Design the fitting that closes each neck of a gas purifier trap and gives the customer a 1/4 in compression port. Datum: the neck face; inward is negative.

- Neck: aluminium, 7/16-20 UNF from -2.4 to -15.5 mm. O-ring gland 12.45 mm at the face, 11.43 mm at -2.4. O-ring 8.92 × 1.83 mm.
- Damp seal on the face: ring 18 × 14.8 × 2.4 mm, to be squeezed 15 to 20 %.
- Filter disc 6.35 × 3 mm at the inner end, pressed in.
- Port: 7/16-20 UNF, 20° a side ferrule seat, tube up to 6.48 mm with a 4.6 mm bore that must not be throttled.
- Shipping plug: 45° cone sealing at 8.7 mm, pilot 6.4 mm wide and 5 mm deep.
- The nut's mouth comes 8.3 mm below the port's mouth.
- Tightened once to 18 N m; friction 0.15 or more. 17 bar, 100 °C. No sealant.
- 8,000 a year.

Two threads, two seats and a spanner grip on one axis make this a turned part. Hexagon bar, 17.46 mm across flats, gives the grip without milling, and brass C360 cuts quickly.

The stud is 15.5 mm long. Behind its thread, a 9.25 mm groove carries the O-ring. Its section, 49 mm² round the 4.8 mm bore, carries the whole preload. At 18 N m and friction 0.15 that is 8.5 kN, or 174 MPa in tension and 207 MPa with the twist, against about 310 MPa yield.

A 15 mm boss seats metal to metal. It is 2 mm long, so the collar above it squeezes the 2.4 mm ring by 17 % and no more.

The filter's pocket is 6.3 mm wide, 0.05 mm under the disc, and 3.4 mm deep.

In the port, a 6.5 mm socket takes the tube. It is 7.9 mm deep and stops 0.25 mm short of the outside thread relief, which keeps a 2.2 mm wall there. The 45° mouth chamfer is separate from the 20° seat, so the plug never marks the ferrule's sealing face.

CAD program (build123d, mm):

```python
"""End fitting. z = 0 is the face that seats on the neck; the tube port points up."""

from math import radians, tan
from build123d import *

THREAD_D = 11.11
RELIEF_D = 9.25
RELIEF_L = 2.15
BOSS_D, STUD_L = 15, 15.5
BOSS_L = 2
HEX_AF, HEX_L = 17.46, 6
COLLAR_D, COLLAR_L = 17.2, 4
PORT_L = 10.3
TUBE_BORE, SOCKET_L = 6.5, 7.9  # takes 1/4 in tube to ASTM B75 or A269
SEAT_D, SEAT_ANGLE = 8.2, 20  # the port's ferrule seat
MOUTH_D = 8.7  # the plug seals on this 45 degree chamfer, which is too steep to wedge
FLOW_BORE = 4.8
FRIT_D = 6.35
FRIT_GRIP = 0.05
POCKET_L = 3.4
EDGE, HEX_CHAMFER = 0.2, 30  # edge break; angle at a hexagon's corners
POCKET_D = FRIT_D - FRIT_GRIP
HEX_Z = BOSS_L + COLLAR_L
HEX_TOP = HEX_Z + HEX_L
PORT_TOP = HEX_TOP + PORT_L
UP = (Align.CENTER, Align.CENTER, Align.MIN)
DOWN = (Align.CENTER, Align.CENTER, Align.MAX)


def hexagon(across_flats, length, face_d):
    """Spanner hexagon on z = 0, its corners chamfered down to face_d at both ends."""
    reach = length / 2 / tan(radians(HEX_CHAMFER))
    with BuildPart() as solid:
        with BuildSketch():
            RegularPolygon(across_flats / 2, 6, major_radius=False)
        extrude(amount=length)
        with BuildSketch(Plane.XZ):
            Polygon((0, 0), (face_d / 2, 0), (face_d / 2 + reach, length / 2), (face_d / 2, length), (0, length), align=None)
        revolve(mode=Mode.INTERSECT)
    return solid.part


with BuildPart() as fitting:
    with Locations((0, 0, -RELIEF_L)):
        Cylinder(THREAD_D / 2, STUD_L - RELIEF_L, align=DOWN)
    chamfer(fitting.edges().filter_by(GeomType.CIRCLE), (THREAD_D - RELIEF_D) / 2)
    Cylinder(RELIEF_D / 2, RELIEF_L, align=DOWN)  # carries the O-ring
    Cylinder(BOSS_D / 2, BOSS_L, align=UP)
    chamfer(fitting.edges().filter_by_position(Axis.Z, -EDGE, EDGE).sort_by(SortBy.RADIUS)[-1], EDGE)
    with Locations((0, 0, BOSS_L)):
        Cylinder(COLLAR_D / 2, COLLAR_L, align=UP)
    with Locations((0, 0, HEX_Z)):
        add(hexagon(HEX_AF, HEX_L, COLLAR_D))
    Cylinder(THREAD_D / 2, PORT_TOP, align=UP)
    chamfer(fitting.edges().sort_by(Axis.Z)[-1], (THREAD_D - RELIEF_D) / 2)
    with BuildSketch(Plane.XZ), Locations((RELIEF_D / 2, HEX_TOP)):  # thread relief
        Rectangle(RELIEF_L, RELIEF_L, align=Align.MIN)
    revolve(mode=Mode.SUBTRACT)
    Hole(FLOW_BORE / 2)
    with Locations((0, 0, PORT_TOP)):
        CounterSinkHole(TUBE_BORE / 2, SEAT_D / 2, SOCKET_L, 2 * SEAT_ANGLE)
        CounterSinkHole(FLOW_BORE / 2, MOUTH_D / 2, SOCKET_L, 90)
    with Locations(Plane.YX.offset(STUD_L)):
        CounterSinkHole(POCKET_D / 2, POCKET_D / 2 + EDGE, POCKET_L, 60)

result = fitting.part
```
